A cam on an exercise machine winds a 5.8 mm cable, whichever way it turns. Please design the surface that the cable lies on.

The origin is the cam's shaft axis, with the cam hanging at rest. Two steel side plates stand 14 mm apart. Their common edge is an arc of 335 mm radius, centred 75 mm above the origin and spanning 49° to each side of straight down. At each end a 60 mm radius corner turns a further 101° inward, and a 10 mm straight follows it. One side plate is only a band, 32 mm wide from that edge inward.

The cable ends in an eye, 20 mm across, that swings on a pin between the plates, 246 mm below the origin. It must turn freely. Your part joins both plates.

Cable tension reaches 1 kN and the cam turns up to 152° one way and 118° the other. Indoor use. 400 a year.

The surface should follow the plates' edge at a constant depth, and two neighbours bound that depth. The eye's top is 24 mm inside the edge, and the narrow plate ends at 32 mm. I put the cable's face 25 mm in. The eye then clears it by 1 mm, and 4 mm of the band remains behind the strip for a weld.

The part is a 14 mm wide strip of S235, 3 mm thick, laser cut and rolled, then welded between the plates. Along its middle it is about 666 mm long, with a 10 mm straight at each end.

The cable presses hardest at the corners, where the face has a 35 mm radius: 1,000 / 35 = 29 N per mm. Across the 14 mm between the plates that bends the strip to about 67 MPa.

Inside the corners the radius is 32 mm, over ten thicknesses, so the strip rolls without cracking. This bends the cable tightly, but only near the end of long strokes.

CAD program (CadQuery, mm):

```python
"""Cam track."""

import math

import cadquery as cq

CAM_R, CAM_OFF, CAM_ARC, CAM_CORNER, CAM_FLANK = 335, 75, 98, 60, 30  # it hangs plumb, and winds the cable either way
GROOVE_W = 14
GROOVE_DEPTH = 25
TRACK_T = 3


def polar(center, radius, angle):
    a = math.radians(angle)
    return center[0] + radius * math.cos(a), center[1] + radius * math.sin(a)


def cam_line(inset):
    """The cable's way round the cam: an arc whose lever grows to either side, and a corner at each end."""
    turn = 180 - CAM_ARC / 2 - CAM_FLANK
    start = CAM_ARC / 2 - 90
    center = polar((0, CAM_OFF), CAM_R - CAM_CORNER, start)
    right = [polar(center, CAM_CORNER - inset, start + a) for a in (0, turn / 2, turn)]
    right.append(polar(right[-1], 10, start + turn + 90))
    left = [(-x, y) for x, y in reversed(right)]
    return left + [(0, CAM_OFF - CAM_R + inset)] + right


thickness = TRACK_T
width = GROOVE_W

outer = cam_line(GROOVE_DEPTH)
inner = cam_line(GROOVE_DEPTH + thickness)[::-1]

result = (
    cq.Workplane("XY")
    .moveTo(*outer[0])
    .lineTo(*outer[1])
    .threePointArc(outer[2], outer[3])
    .threePointArc(outer[4], outer[5])
    .threePointArc(outer[6], outer[7])
    .lineTo(*outer[8])
    .lineTo(*inner[0])
    .lineTo(*inner[1])
    .threePointArc(inner[2], inner[3])
    .threePointArc(inner[4], inner[5])
    .threePointArc(inner[6], inner[7])
    .lineTo(*inner[8])
    .close()
    .extrude(width / 2, both=True)
)
```
